Closes the rear end of a jib's box link and carries the rope hoist behind it. Datum: link's centre line (y) and underside level (z).

- Link end: 3 mm sheet, 140 wide, top at z 210, outside corner radius 9, cut away below z 115.
- Hoist: flat face from y 5 to 75 and z 114 to 300, with M8 threads at y 16 and 58, z 226 and 258. It must come off for service from the link's side.
- Rope pull: 981 N forward at z 275, wandering between y -13 and -60; up to 2.2 kN at the drive's peak.
- Hoist mass: about 28 kg, hanging behind the wall.
- An optional fitting needs an M5 thread at y -24, z 140.
- Indoors. 200 a year.

The hoist's threads lie above the link, so the wall has to stand up past it. I cut one plate: 140 mm wide where it closes the link, with an ear 68 mm wide that rises to z 272 on the hoist's side. Four 9 mm holes let M8 screws in from the front, where a key reaches them over the link's top.

The ear is the weak place. At the drive's peak the rope bends it with 2180 × 65 = 142 Nm. A section 68 × 10 mm has a modulus of 1133 mm³, which gives 125 MPa; at y -60 it adds some 100 MPa of twisting shear (2180 × 96 = 209 Nm). Laser-cut S355, 10 mm thick, takes that and welds to the link.

The outer corners repeat the link's 9 mm radius, and the same radius eases the inside corner at the ear's root. The M5 hole is tapped right through.

The model, in build123d:

```python
"""Rear wall. Closes the link's overhang; the gear case is bolted to its ear. x is the link's y."""

from build123d import *

CLEAR = {3: 3.4, 4: 4.5, 5: 5.5, 6: 6.6, 8: 9, 10: 11, 20: 22}  # ISO 273 clearance holes
INNER_WIDTH, INNER_DEPTH, INNER_SHEET, INNER_BEND_R = 140, 210, 3, 6
NOTCH_Z = 115
WALL_THICK, WALL_EAR_TOP, WALL_EAR_EDGE = 10, 272, 2
HOIST_BOLTS = [(y, z) for y in (16, 58) for z in (226, 258)]
WALL_SPARE_HOLE = (-24, 140)

with BuildPart() as wall:
    with BuildSketch() as outline:
        Polygon((-INNER_WIDTH / 2, NOTCH_Z), (INNER_WIDTH / 2, NOTCH_Z), (INNER_WIDTH / 2, WALL_EAR_TOP), (WALL_EAR_EDGE, WALL_EAR_TOP),
                (WALL_EAR_EDGE, INNER_DEPTH), (-INNER_WIDTH / 2, INNER_DEPTH), align=None)
        fillet(outline.vertices().filter_by(lambda v: v.Y > NOTCH_Z + 1), INNER_BEND_R + INNER_SHEET)
        with Locations(*HOIST_BOLTS):
            Circle(CLEAR[8] / 2, mode=Mode.SUBTRACT)
        with Locations(WALL_SPARE_HOLE):
            Circle(5 / 2, mode=Mode.SUBTRACT)
    extrude(amount=WALL_THICK)

result = wall.part
```
